- Covers a battery switch on the upright side panel of a drone's cargo carrier, outdoors in sun and rain.
- Datum: the switch's centre on the panel; x outward, y sideways, z up.
- The switch is 150 mm wide, 124 high and stands 84 mm off the panel.
- Two 16 mm feed cables leave upward at x = 15, y = ±15. They are already bolted on when the cover is fitted. Their grommets suit 22 mm openings.
- Four 13 mm battery leads enter from the front at y = ±30 and ±57, z = -30, in bushes for 18 mm holes. They run straight on into the switch's front.
- Two 5 mm data leads enter at y = ±44, z = -52, in bushes for 9 mm holes.
- These six leads, too, are joined to the switch before the cover is fitted. Their outer ends get their plugs once it is on.
- Two M4 screws hold it to the panel at y = ±109, z = 0.
- A 30 × 160 mm rub strip is glued upright on each flank.
- 120 a year, in a mould under 300 mm across.

The cover must go on over a wired switch, so it is an open shell that slides straight on from the front. The two feed openings run out to the rim as notches and pass round the cables; closed holes would mean unbolting the feeds. The battery and data leads run the way the cover slides, and it is slipped over their outer ends before these get their plugs, so closed holes serve them.

I mould it in ASA, which stands sunlight, with a 1.8 mm wall. It draws off in the same direction as it is fitted, with about 2° of draft on the flanks, top and bottom. The flanks stay flat enough for the rub strips.

The front stands 126 mm off the panel. That leaves 40 mm between switch and wall, which the battery leads cross in a straight line. It is too little to turn them in: at four times its thickness, a 13 mm lead bends to a radius of 52 mm. The lead holes sit in the flat part of the front, so their bushes seat squarely.

Two ears, 2.5 mm thick, take the M4 screws. At 236 mm over the ears and 243 mm high, the part fits the mould limit.

A round 22 mm grommet at x = 15 stops 4 mm short of the panel and leaves the notch's corners open there, where rain could run in. The open corners are closed with neutral-cure silicone once the grommets are in; it is cut when the cover comes off, and laid anew afterwards. The bottom falls 3 mm in 80 towards the panel, for the draft, and would hold there any water that still gets in. A notch 8 mm wide and 5 mm deep in the bottom rim, at y = 0, lets it out.

The part in build123d (millimetres):

```python
"""Switch housing."""

import functools
from math import cos, radians, sin
from build123d import *

CLEAR = {3: 3.4, 4: 4.5, 5: 5.5, 6: 6.6, 8: 9, 12: 12.5, 16: 16.2}  # ISO 273 clearance holes; panel holes from 12
FEED_D = 22
FEED_HOLES = [(x, y) for x in (-218, 218) for y in (15, -15)]
HOUSING_HALF = 100
HOUSING_WALL = 1.8
HOUSING_SCREW_Y = 109
HOUSING_DRAFT = 2
HOUSING_EAR = (18, 2.5)
HOUSING_DRAIN = (8, 5)  # width and depth of the notch in the bottom rim
HOUSING_FEED_X, HOUSING_FEED_Z, LEAD_BUSH_D = 15, 125.2, 18
HOUSING_PROFILE = [(-10, -118), (70, -115, 25), (126, -85, 25), (126, 10, 30), (100, 122, 20), (-10, 126)]
PACK_LEAD_Y = (-57, -30, 30, 57)
PACK_LEAD_Z = -30
DATA_LEADS, DATA_BUSH_D = [(-44, -52), (44, -52)], 9  # where each pack's data lead enters the housing


def level(z):
    return Plane.XY.offset(z)


def across(x):
    """The plane square to x, drawn in y and z."""
    return Plane.YZ.offset(x)


def figure(points, plane=Plane.XY):
    """A closed outline through (u, v) or (u, v, corner radius)."""
    with BuildSketch(plane) as sketch:
        with BuildLine():
            Polyline(*[p[:2] for p in points], close=True)
        make_face()
        for u, v, *radius in points:
            if radius:
                fillet(sketch.vertices().sort_by_distance((u, v, 0))[0], radius[0])
    return sketch.sketch


def discs(d, points=((0, 0),), plane=Plane.XY):
    with BuildSketch(plane) as sketch:
        with Locations(*points):
            Circle(d / 2)
    return sketch.sketch


def panes(w, h, radius=0, points=((0, 0),), plane=Plane.XY):
    with BuildSketch(plane) as sketch:
        with Locations(*points):
            if not radius:
                Rectangle(w, h)
            elif 2 * radius >= min(w, h):
                SlotOverall(max(w, h), min(w, h), rotation=90 * (h > w))
            else:
                RectangleRounded(w, h, radius)
    return sketch.sketch


def inset(points, by):
    """The outline of a counter-clockwise polygon with each side moved inward; round corners keep their centres."""
    moved = []
    for a, b, c in zip(points[-1:] + points, points, points[1:] + points[:1]):
        p, q = (Vector(n[0] - m[0], n[1] - m[1]).normalized() for m, n in ((a, b), (b, c)))
        shift = Vector(-p.Y - q.Y, p.X + q.X) * (by / (1 + p.dot(q)))
        moved.append((b[0] + shift.X, b[1] + shift.Y, *[r - by if p.cross(q).Z > 0 else r + by for r in b[2:]]))
    return moved


def bore(d, points, plane, depth):
    """Holes from a face into the piece that is being built."""
    extrude(discs(d, points, plane), amount=-depth, mode=Mode.SUBTRACT)


HOUSING_SIDES = [Plane((0, s * HOUSING_HALF, 0), (cos(radians(HOUSING_DRAFT)), -s * sin(radians(HOUSING_DRAFT)), 0), (sin(radians(HOUSING_DRAFT)), s * cos(radians(HOUSING_DRAFT)), 0)) for s in (-1, 1)]
HOUSING_SCREWS = [(-HOUSING_SCREW_Y, 0), (HOUSING_SCREW_Y, 0)]
HOUSING_FEEDS = [(HOUSING_FEED_X, y) for _, y in FEED_HOLES[2:]]


@functools.cache
def housing_body(under):
    """The switch housing as a solid, that far under its skin."""
    with BuildPart() as body:
        extrude(figure(inset(HOUSING_PROFILE, under), Plane.XZ), amount=HOUSING_HALF + 5, both=True)
        for face in HOUSING_SIDES:
            split(bisect_by=face.offset(-under), keep=Keep.BOTTOM)
        fillet([e for e in body.edges() if abs(e.center().Y) > HOUSING_HALF / 2 and e.center().X > 0], 14 - under)
        split(bisect_by=Plane.YZ)
    return body.part


def feed_notches():
    """Open to the rim, so that the housing slides on and off with the feeds wired."""
    with BuildPart() as notches:
        extrude(panes(2 * HOUSING_FEED_X + FEED_D, FEED_D, FEED_D / 2, [(0, y) for _, y in HOUSING_FEEDS], level(HOUSING_FEED_Z)), amount=5, both=True)
    return notches.part


w, t = HOUSING_EAR
notches = feed_notches()
with BuildPart() as shell:
    add(housing_body(0))
    extrude(panes(2 * HOUSING_SCREW_Y + w, w, w / 2, plane=across(0)), amount=t)
    add([housing_body(HOUSING_WALL), notches], mode=Mode.SUBTRACT)
    bore(CLEAR[4], HOUSING_SCREWS, across(t), t)
    bore(LEAD_BUSH_D, [(y, PACK_LEAD_Z) for y in PACK_LEAD_Y], across(130), 10)
    bore(DATA_BUSH_D, DATA_LEADS, across(130), 10)
    # the bottom slopes towards the panel, so it drains at the rim
    extrude(panes(2 * HOUSING_DRAIN[1], HOUSING_DRAIN[0], 2, plane=level(HOUSING_PROFILE[0][1])), amount=5, both=True, mode=Mode.SUBTRACT)

result = shell.part
```
